Two cable plugs sit in an open well in the sloping nose of an outdoor actuator, and a lid must cover them and keep them on their sockets, yet come off with a screwdriver. From the housing's rear face and the screw's axis, the opening runs from 143.55 mm forward over the nose to a sill 51 mm up, is 59 mm wide there and slightly wider above, and has a rebate 2.1 mm deep; the sill's inner face stands about 172.5 mm forward, and an M3 thread lies on the centre line at 150 mm, with its seat 100.5 mm up. The 15 mm plug heads, 16 mm to each side and 64 mm up, end at 164.5 mm on barrels 8 mm long, and their 7 mm cables enter at the rear corners; the sockets are sealed and the well drains, sun and -40 to +85 °C are normal, and 20,000 lids are needed a year.

The sockets seal themselves, so the lid only covers and retains. I mould it in ASA, which stands sunlight without paint, as a 2 mm shell that continues the housing's skin with a 0.3 mm gap at its sides and at the sill, and 0.75 mm at its rear edge.

Two tongues, each 6 mm wide, hook behind the sill and hold the lower edge. One M3 screw then holds the top, through a boss that reaches down to the housing's seat. Its head lies in a recess below the skin.

The shell runs close in front of the plugs. A plug that works loose meets it after less than 4 mm, while its barrel is 8 mm long, so it cannot come off.

The rear corners are cut away round for the cables. For removal, the lower edge has a 9 mm wide pry notch, and above it stand three grip ribs and an arrow, 0.5 mm proud.

CAD program (build123d, mm):

```python
"""Connector lid. It keeps the two plugs on their sockets.

Z runs forward from the housing's rear face; X runs across and Y up from the axis of the actuator's ball screw.
The values named X_... are stations along Z.
"""

from functools import cache
from math import radians, tan
from build123d import *

CUT, KEEP = Mode.SUBTRACT, Mode.INTERSECT
CENTRE = (0, 0)


def both(*places):
    return [(side * y, h) for y, h in places for side in (-1, 1)]


AXIS_Z, TOP, HALF_WIDTH, WIDEST, SIDE_R = 36.5, 112, 39, 38, 925
TOP_CROWN = 4.5
CROWN = 3
EDGE = 2
DRAFT, LEAST_DRAFT, ROOF_FALL = 1, 0.6, 1.8
SLOPE, LEAST_SLOPE, ROOF_SLOPE = (tan(radians(angle)) for angle in (DRAFT, LEAST_DRAFT, ROOF_FALL))
X_NOSE_WALL = 141
NOSE_WALL = 3
X_CHIN = 177
X_BROW = 158
BROW_R = 15
CREASE = 42.5
X_BACK_LOW, X_BACK_HIGH, BACK_R = -52, -45, 19
CHANNEL = (28.5, 107)
X_POCKET = X_NOSE_WALL + NOSE_WALL
X_SILL = 172.8
SILL, SILL_R, LID_HALF, LID_WALL, LID_GAP = 51, 7, 29.5, 2, 0.3
X_LID_SCREW = 150
LID_SEAT = 100.5
TONGUES, TONGUE, X_TONGUE = (-11, 11), 6, X_SILL - 2.5
GRIP_RIBS, GRIP_WIDTH, ARROW = (58, 61.7, 65.4), 17, (68, 75.5)


def post(d, z0, z1, places=(CENTRE,), mode=Mode.ADD, draft=DRAFT):
    """A cone that is d across at z0 and grows by its draft toward z1."""
    for place in places:
        plane = Plane((*place, z0), z_dir=(0, 0, z1 - z0))
        add(Solid.make_cone(d / 2, d / 2 + abs(z1 - z0) * tan(radians(draft)), abs(z1 - z0), plane), mode=mode)


@cache
def hull(way, inset=0):
    """The actuator's crowned body ahead of the housing's rear face (way 1) or behind it (-1), inset from its skin."""
    def top(x, r=0, crown=CROWN):
        return x, TOP - inset - way * x * ROOF_SLOPE, -way * crown, -TOP_CROWN, r

    def bottom(x, r=0, crown=CROWN):
        return x, inset - AXIS_Z + way * x * SLOPE, -way * crown, CROWN, r

    if way > 0:
        end = [top(X_BROW - inset, BROW_R - inset), (X_CHIN - inset, CREASE, -CROWN, 0, 0), bottom(X_CHIN - inset)]
    else:
        end = [top(X_BACK_HIGH + inset, BACK_R - inset), bottom(X_BACK_LOW + inset, BACK_R + 2 - inset, CROWN / 2)]
    corners = [top(-10 * way, crown=0), *end, bottom(-10 * way, crown=0)]
    with BuildPart() as part:
        for side in (-1, 0, 1):
            with BuildSketch(Plane.ZY.offset(side * (HALF_WIDTH + 1))) as profile:
                points = [(x + dx * abs(side), h + dh * abs(side)) for x, h, dx, dh, r in corners]
                Polygon(*points, align=None)
                for point, corner in zip(points, corners):
                    if corner[-1]:
                        fillet(profile.vertices().sort_by_distance(point)[0], corner[-1])
        loft()
        for side in (-1, 1):
            axis = Plane((side * (HALF_WIDTH - SIDE_R), WIDEST, 0), x_dir=(0, 1, 0), z_dir=(-side * way * SLOPE, 0, 1))
            with Locations(axis):
                Cylinder(SIDE_R - inset, 500, mode=KEEP)
        rims = [edge for face in part.faces().filter_by(GeomType.CYLINDER) for edge in face.edges() if way * edge.center().Z > -9]
        if inset > 0:
            fillet(rims, EDGE)
        else:
            chamfer(rims, EDGE)
    return part.part


def lid_outline(inset=0):
    with BuildSketch(Plane.XY.offset(X_POCKET + inset)) as outline:
        half = [(LID_HALF - inset + (h - SILL) * SLOPE, h) for h in (SILL + inset, TOP + 10)]
        Polygon(*half, *[(-y, h) for y, h in half[::-1]], align=None)
        fillet(outline.vertices().group_by(Axis.Y)[0], SILL_R - inset)
    return outline.sketch


def lid_screw_hole():
    with BuildPart() as part:
        post(3.4, LID_SEAT, LID_SEAT + 3)
        post(6.2, LID_SEAT + LID_WALL, TOP + 20)
    return Plane((0, 0, X_LID_SCREW), z_dir=(0, 1, 0)) * part.part


def cable_notches():
    with BuildPart() as part:
        with Locations([Plane((y, TOP, X_POCKET - 1), z_dir=(0, 1, 0)) for y, h in both(CHANNEL)]):
            Cylinder(6.5, 30)
    return part.part


def lid_blank():
    with BuildPart() as grip:
        with BuildSketch(Plane.XY.offset(X_POCKET)):
            with Locations([(0, h) for h in GRIP_RIBS]):
                Rectangle(GRIP_WIDTH, 2)
            Polygon(*both((GRIP_WIDTH / 2 + 1.5, ARROW[0])), (0, ARROW[1]), align=None)
        extrude(amount=50)
        add(hull(1).moved(Pos(0, 0, 0.5)), mode=KEEP)
    with BuildPart() as inside:  # a boss for the screw and two tongues behind the sill
        with BuildSketch(Plane((0, LID_SEAT + 0.1, X_POCKET + LID_GAP))):
            RectangleRounded(9.5, 12, 1, align=(Align.CENTER, Align.MIN))
        extrude(amount=20, taper=-LEAST_DRAFT)
        with Locations([(y, SILL + LID_GAP, X_TONGUE) for y in TONGUES]):
            Box(TONGUE, 8, 1.8, align=(Align.CENTER, Align.CENTER, Align.MIN))
            Box(TONGUE, 12, 6, align=(Align.CENTER, Align.MIN, Align.MIN))
        add(hull(1, LID_WALL / 2), mode=KEEP)
    with BuildPart() as part:
        extrude(lid_outline(LID_GAP), 50)
        add(hull(1), mode=KEEP)
        add(grip.part)
        add(hull(1, LID_WALL), mode=CUT)
        add(inside.part)
        with BuildSketch(Plane((0, SILL, X_POCKET))):  # pry notch
            RectangleRounded(9, 5.5, 1.5)
        extrude(amount=50, mode=CUT)
        add(cable_notches(), mode=CUT)
    return part.part


with BuildPart() as part:
    add(lid_blank())
    add(lid_screw_hole(), mode=CUT)

result = part.part
```
